A plastic centrifuge rotor needs a centre that locates it on the drive spindle, lifts off by hand and goes through steam at 121 °C; the rotor is moulded round this part. Measured up from the base of the spindle's cone, the cone is 20 mm across at 0 and narrows by 25 degrees a side up to 11 mm, and above it an 8 mm stud runs to 42 mm, threaded M8 over its last 13 mm. A hand nut with a 20 mm neck presses on the top with about 1,250 N, and the joint carries 0.15 N m at up to 6,800 rpm; 2,000 are needed a year.

The fit to the spindle has to be concentric at every refitting, so seat and bore are turned in one chucking from 6061-T6 bar. This alloy is light and stands the steriliser.

The seat copies the 25 degree cone and runs on to a depth of 11.8 mm. The spindle's cone ends at 11, so the flanks touch and the end never does. Above it a 9 mm bore clears the stud by 0.5 mm all round.

The height of 32 mm puts the nut 3 mm past the start of the thread, with 10 mm of stud left to engage. The outside is 26 mm, which gives the 20 mm neck a full metal face and leaves 3 mm of wall at the mouth of the seat.

A groove 3 mm wide and 1 mm deep, 14 mm up, lets the plastic key in so that the rotor cannot slide along the hub. The surface above it is left for a knurl that takes the torque.

The part in build123d (millimetres):

```python
"""Rotor hub."""

import math
from build123d import *

HUB_D = 26
HUB_H = 32
HUB_BORE = 9
CONE_D = 20
CONE_ANGLE = 25
HUB_GROOVE_Z, HUB_GROOVE_W, HUB_GROOVE_D = 14, 3, 24


def tan(degrees): return math.tan(math.radians(degrees))


def turned(points, radius=0, rounded=()):
    """The outline (r, z) revolved about z, with the listed corners rounded."""
    with BuildPart() as body:
        with BuildSketch(Plane.XZ) as outline:
            Polygon(*points, align=None)
            if rounded:
                fillet([outline.vertices().sort_by_distance((*points[k], 0))[0] for k in rounded], radius)
        revolve(axis=Axis.Z)
    return body.part


def sleeve(bore, outside, length):
    return turned([(bore / 2, 0), (outside / 2, 0), (outside / 2, length), (bore / 2, length)])


r, mouth = HUB_D / 2, CONE_D / 2
with BuildPart() as hub:
    add(turned([(mouth, 0), (r, 0), (r, HUB_H), (HUB_BORE / 2, HUB_H), (HUB_BORE / 2, (mouth - HUB_BORE / 2) / tan(CONE_ANGLE))]))
    with Locations((0, 0, HUB_GROOVE_Z)):  # the plastic keys into this groove and the knurl above it
        add(sleeve(HUB_GROOVE_D, HUB_D, HUB_GROOVE_W), mode=Mode.SUBTRACT)

result = hub.part
```
